Air left in a new oil cylinder makes it jerk. We want a small valve in each cover that a fitter opens with a hand tool until oil comes, then shuts.

Depths run from the cover's side. The hole is M5 × 0.8 for 8 mm, then 4.2 mm wide down to 10.5 mm, where the drill has left a 118° cone. From the cone's middle a 2 mm passage leads to near the top of the cylinder's bore. Air has to get out while the part is still held by its thread.

A valve next to it has a hexagon whose corners pass 3.2 mm from this hole's axis, so there is little room outside. The oil peaks at 9 MPa. Two go in each cylinder, which makes 6,000 a year.

With 3.2 mm to the neighbour's corners, a hexagon head and its spanner don't fit. The part is a headless M5 screw with a 2.5 mm socket, turned from free-cutting steel and blackened. It stands 2 mm out of the cover.

Below the thread a 3.6 mm stem ends in a 118° cone, the angle that the drill leaves, so the hole needs no separate seat. Shut, it closes the 2 mm passage, where 9 MPa pushes with only 9 × 3.1 = 28 N.

Backed off, air passes the cone and flows out along the 0.3 mm gap round the stem. At 8.5 mm deep, below the thread, a 1.2 mm cross hole takes it into a 1.2 mm hole up the middle and out through the socket. The thread stays engaged, so the fitter needn't take the screw out.

CAD program (build123d, mm):

```python
"""Bleed screw. Its cone shuts the air way; backed off, it lets the air out through the cross hole and the socket."""

from math import radians, tan
from typing import NamedTuple
from build123d import *

class Thread(NamedTuple):
    d: float
    pitch: float
    length: float


class Drilling(NamedTuple):
    d: float
    depth: float


class Hexagon(NamedTuple):
    flats: float
    height: float


EDGE = 0.5
DRILL_POINT = 118
BLEED_THREAD = Thread(5, 0.8, 8)
BLEED_CORE = Drilling(4.2, 10.5)
BLEED_STEM = 3.6
BLEED_TIP = 1.2
BLEED_OUT, BLEED_IN, VENT, VENT_AT = 2, 6.5, 1.2, 8.5
BLEED_KEY = Hexagon(2.5, 2.5)
CHIP_ROOM = 0.5
DOWN = (Align.CENTER, Align.CENTER, Align.MAX)
CUT = Mode.SUBTRACT


def section(*points, plane=Plane.XY):
    """Half section of a round piece: (x, radius) on XY, (radius, z) on XZ."""
    with BuildSketch(plane) as half:
        Polygon(*points, align=None)
    return half.sketch


def hexagon(flats, plane=Plane.XY):
    with BuildSketch(plane) as sketch:
        RegularPolygon(flats / 2, 6, major_radius=False)
    return sketch.sketch


def key_socket(key, top):
    """The hollow of a broached hexagon socket, with room for the chips."""
    with BuildPart() as hollow:
        extrude(hexagon(key.flats, Plane.XY.offset(top)), -key.height)
        with Locations((0, 0, top)):
            Cylinder(key.flats / 2, key.height + CHIP_ROOM, align=DOWN)
    return hollow.part


def point_length(d, angle=DRILL_POINT):
    """How far a drill's tip runs ahead of its full diameter."""
    return d / 2 / tan(radians(angle / 2))


def bleed_seat(d):
    """Depth at which the cone that the bleed screw's tap drill leaves has this diameter."""
    return BLEED_CORE.depth + point_length(BLEED_CORE.d - d)


thread, stem = BLEED_THREAD.d / 2, BLEED_STEM / 2
with BuildPart() as screw:
    revolve(section((0, BLEED_OUT), (thread, BLEED_OUT), (thread, thread - stem - BLEED_IN), (stem, -BLEED_IN),
                    (stem, -bleed_seat(BLEED_STEM)), (BLEED_TIP / 2, -bleed_seat(BLEED_TIP)), (0, -bleed_seat(BLEED_TIP)), plane=Plane.XZ))
    chamfer(screw.edges().filter_by(GeomType.CIRCLE).sort_by(Axis.Z)[-1], EDGE)
    add(key_socket(BLEED_KEY, BLEED_OUT), mode=CUT)
    Hole(VENT / 2, VENT_AT)
    with Locations(Location((0, 0, -VENT_AT), (0, 90, 0))):
        Hole(VENT / 2)

result = screw.part
```
